Design the weight in the right foot of a free-standing figure one metre tall. It is also the foot's base: everything else in the foot stands on it.

Datum is the foot's middle, x toward the other foot, y toward the heel. The plastic housing's rim leaves 214 by 222 mm inside, with 14 mm corners. The ballast's top lies 7 mm above the floor, and a 2 mm rubber sole goes under it. The ankle post, 30 mm across, stands at (28, 17); it has three M6 threads on an 18 mm circle, one of them straight ahead of the figure, while the foot toes in by 4°. Four housing posts with M4 threads stand at (±80, ±80).

We want at least 1.4 kg, with its centre 8 mm or more toward the toes, because the ankle sits near the heel. The ankle brings 15 N m, a tread 700 N. Outdoors, the site's crew fixes the foot with M6 screws from below. Ten a year.

Weight, base and fixing can be one flat plate. Steel gives enough mass in the 5 mm between sole and post, so I laser cut S235 and zinc plate it against rain.

The plate is 212 by 220 mm, 1 mm short of the rim all round. It centres the housing and backs the sole to its edges, which is what keeps the figure from tipping.

A window of 130 by 50 mm at the heel moves the centre about 11 mm toward the toes. The plate still weighs about 1.56 kg.

The ankle's three M6 screws and the posts' four M4 are countersunk from below, so nothing presses into the sole. On the 18 mm circle the 13.4 mm countersinks keep about 2 mm of metal between them. For the site's screws there are four M6 threads, 150 by 80 mm apart, clear of the window and of every other hole.

The part in CadQuery (millimetres):

```python
"""Right ballast. Its underside is z = 0, 2 mm above the floor."""

import math
import cadquery as cq

M4_CLEAR = 4.5
M6_CLEAR = 6.6
SINK_D = {d: 2.24 * d for d in (4, 6)}  # countersinks for ISO 10642 heads
FOOT_W = 218
FOOT_L = 226
FOOT_CORNER = 16
ANKLE_AT, TOE_IN = (-28, 17), 4  # the ankle on a left foot, from its middle
SOLE_INSET = 3
BALLAST_T = 5
HEEL_WINDOW, HEEL_WINDOW_Y = (130, 50, 12), 70  # it moves the ballast's weight toward the toes
ANKLE_PCD = 18
FOOT_POSTS = 160
BASE_SCREW_D = 6
BASE_SCREWS = (150, 80)
ANKLE_ON_FOOT = cq.Location((*ANKLE_AT, 0), (0, 0, 1), TOE_IN)
LUG_TURN = cq.Location((0, 0, 0), (0, 0, 1), 180)  # it brings one of the ankle's screws straight ahead of the figure
UNDERSIDE = cq.Plane(origin=(0, 0, 0), xDir=(1, 0, 0), normal=(0, 0, -1))  # its y runs along -y


def polar(r, degrees):
    return r * math.cos(math.radians(degrees)), r * math.sin(math.radians(degrees))


def circle_of(pcd, count, start=0):
    return [polar(pcd / 2, start + k * 360 / count) for k in range(count)]


def corners_of(w, h):
    return [(x * w / 2, y * h / 2) for x in (-1, 1) for y in (-1, 1)]


ANKLE_BOLTS = circle_of(ANKLE_PCD, 3, 90)
ANKLE_BOLTS_AT = [
    (ANKLE_ON_FOOT * LUG_TURN * cq.Location((x, y, 0))).toTuple()[0][:2] for x, y in ANKLE_BOLTS
]
FOOT_POSTS_AT, BASE_SCREWS_AT = corners_of(FOOT_POSTS, FOOT_POSTS), corners_of(*BASE_SCREWS)


def rounded_plate(w, h, r):
    return (
        cq.Workplane("XY")
        .box(w, h, BALLAST_T, centered=(True, True, False))
        .edges("|Z")
        .fillet(r)
    )


def make_left_ballast():
    sole = rounded_plate(FOOT_W - 2 * SOLE_INSET, FOOT_L - 2 * SOLE_INSET, FOOT_CORNER - SOLE_INSET)
    part = sole.cut(rounded_plate(*HEEL_WINDOW).translate((0, HEEL_WINDOW_Y, 0)))
    for size, clear, places in ((6, M6_CLEAR, ANKLE_BOLTS_AT), (4, M4_CLEAR, FOOT_POSTS_AT)):
        part = (
            part.copyWorkplane(cq.Workplane(UNDERSIDE))
            .pushPoints([(x, -y) for x, y in places])
            .cskHole(clear, SINK_D[size], 90)
        )
    return (
        part.copyWorkplane(cq.Workplane("XY", origin=(0, 0, BALLAST_T)))
        .pushPoints(BASE_SCREWS_AT)
        .hole(BASE_SCREW_D)
    )


left = make_left_ballast()

result = left.mirror("YZ")
```
